Cables are laid into a drag chain through the open side of each U-shaped link. Design the bar that closes it. Distances are across from the link's middle, and outward from its mid-height.

- **Side plates:** 10.1 to 13.5 across, ending 7.5 out. Cables need everything up to 5 out.
- **Hinge side:** a 2.3 mm pin at 11.5 across, 6.25 out, with flats that leave 1.96 mm. It crosses a notch 3 mm wide, with its roof 4.1 out.
- **Latch side:** a rail 10.1 to 11.2 across and 4.7 to 6.6 out, its far inner edge bevelled at 50°. The pocket behind it reaches 12.7 across and 3.7 out, and is 3 mm wide. A window of the same width, 3.7 to 5.7 out, opens it through the plate's outer face.

The bar must open at least 90° and stay on, shut under a 15 N thumb, open with a small screwdriver, and keep the plates from spreading. The plates can flex inward by 0.3 mm. Bars repeat every 18 mm. Expect dust and 0 to 60 °C. We need 2,850,000 a year.

Everything happens at the two ends; between them is a plain plate, 7.5 x 2.5 mm, with R0.6 edges for the cables.

The claw has a 2.4 mm bore and a 1.76 mm mouth, so it snaps over the pin's 1.96 mm flats. Its R2 outside stays 0.15 mm under the notch's roof, which traps it when shut. The plate stops 2.8 mm from the pin's axis, because the side plate's outer corner, 2.4 mm away, must pass as the bar folds back.

The hook is 0.8 mm thick with R0.5 roots, and its barb catches the rail by 0.4 mm. The plates' 0.3 mm and 0.1 mm of give in the hook release it. A 30° lead-in suits the thumb, and a 50° back matches the rail's bevel for the lever. Claw and hook both reach behind their seats and so tie the plates.

It is injection moulded in PA6-GF30, parted at its back so that no seam touches the cables. Side cores form the claw's bore and the gap under the barb, since neither draws straight.

The model, in CadQuery:

```python
"""Opening bar. Origin in the middle of the passage; outward is -Z, and the hinge is toward +Y. Claw and hook both reach behind their seats, and so tie the side plates."""

from math import radians, sqrt, tan
import cadquery as cq

WIDTH, HEIGHT = 27, 15
PASSAGE_W, PASSAGE_H = 20, 10
PLAY = 0.2  # running fits
DRAFT = 0.5
EDGE_R = 0.3
ROOT_R = 0.5  # inside corners of the hook
BAR_W = 7.5
BAR_R = 0.6
WINDOW_W, WINDOW_H, SILL_Z = 3, 2, -5.7
HINGE_D, HINGE_Z = 2.3, -6.25
CLAW_R = 2
CLAW_SNAP = 0.2  # the mouth is this much narrower than the pin across its flats
HINGE_GAP = 1.3  # beside the bar, for its swing round the side plate
SKIN = 0.8  # side plate outside the hook
HOOK_T = 0.8
BARB, BARB_LAND, BARB_Z = 0.4, 0.2, -5
HOOK_SNAP = 0.1  # the hook's share of the barb's travel; the side plates draw in by the rest
LEAD_IN, RELEASE = 30, 50  # degrees to the push: shut by a thumb, levered open
TAPER = tan(radians(DRAFT))
EAR_R = HEIGHT / 2
BAR_T = (HEIGHT - PASSAGE_H) / 2
Y_IN, Y_OUT = PASSAGE_W / 2, WIDTH / 2
BAR_Z = BAR_T - EAR_R
WINDOW_TOP = SILL_Z + WINDOW_H
HINGE_Y, HINGE_FLAT = Y_OUT - CLAW_R, HINGE_D / 2 / sqrt(2)
HOOK_Y = Y_OUT - SKIN - PLAY - BARB
BAR_NEAR, BAR_FAR = Y_IN + PASSAGE_H * TAPER - BARB + HOOK_SNAP, Y_IN - HINGE_GAP

floor, top, reach = HOOK_T - EAR_R, WINDOW_TOP - PLAY, BARB + PLAY / 2
knee = cq.Vector(HOOK_T - HOOK_Y, BARB_Z)
tip = knee + cq.Vector(reach, reach / tan(radians(RELEASE)))
lead = (top - tip.y - BARB_LAND) * tan(radians(LEAD_IN))
half = (WINDOW_W - PLAY) / 2  # claw and hook, to each side of the middle

# Plate
plate = (
    cq.Workplane("XZ", origin=(0, -BAR_NEAR, 0))
    .polyline([
        (-BAR_W / 2, -EAR_R),
        (BAR_W / 2, -EAR_R),
        (BAR_W / 2 - BAR_T * TAPER, BAR_Z),
        (-BAR_W / 2 + BAR_T * TAPER, BAR_Z),
    ])
    .close()
    .extrude(-BAR_NEAR - BAR_FAR)
    .edges("|Y")
    .fillet(BAR_R)
)

# Claw: it snaps over the pin's flats while the bar stands square; shut, the roof traps it
pin = cq.Workplane("YZ").center(HINGE_Y, HINGE_Z).circle((HINGE_D + PLAY / 2) / 2).extrude(WINDOW_W, both=True)
mouth = (
    cq.Workplane("YZ")
    .center(HINGE_Y, HINGE_Z - BAR_T / 2)
    .rect(HINGE_D / 2 + HINGE_FLAT - CLAW_SNAP, BAR_T)
    .extrude(WINDOW_W, both=True)
)
claw = (
    cq.Workplane("YZ")
    .moveTo(BAR_FAR, -EAR_R)
    .rect(HINGE_Y - BAR_FAR, BAR_T, centered=False)
    .extrude(half, both=True)
    .union(cq.Workplane("YZ").center(HINGE_Y, HINGE_Z).circle(CLAW_R).extrude(half, both=True))
    .cut(pin)
    .cut(mouth)
    .intersect(cq.Workplane("YZ").rect(2 * WIDTH, HEIGHT).extrude(WINDOW_W, both=True))
)

# Hook: the way between its barb and the plate's end is narrower than the rail, so a pinch doesn't free it
hook = (
    cq.Workplane("YZ")
    .polyline([
        (-HOOK_Y, -EAR_R),
        (0, -EAR_R),
        (0, BAR_Z),
        (-BAR_NEAR, BAR_Z),
        (-BAR_NEAR, floor),
        (knee.x, floor),
        (knee.x, knee.y),
        (tip.x, tip.y),
        (tip.x, tip.y + BARB_LAND),
        (tip.x - lead, top),
        (-HOOK_Y, top),
    ])
    .close()
    .extrude(half, both=True)
)
hook = hook.edges("|X").filter(lambda e: abs(e.Center().z - floor) < 0.01).fillet(ROOT_R)
hook = hook.edges("|X and <Y").fillet(EDGE_R)

result = plate.union(claw).union(hook)
```
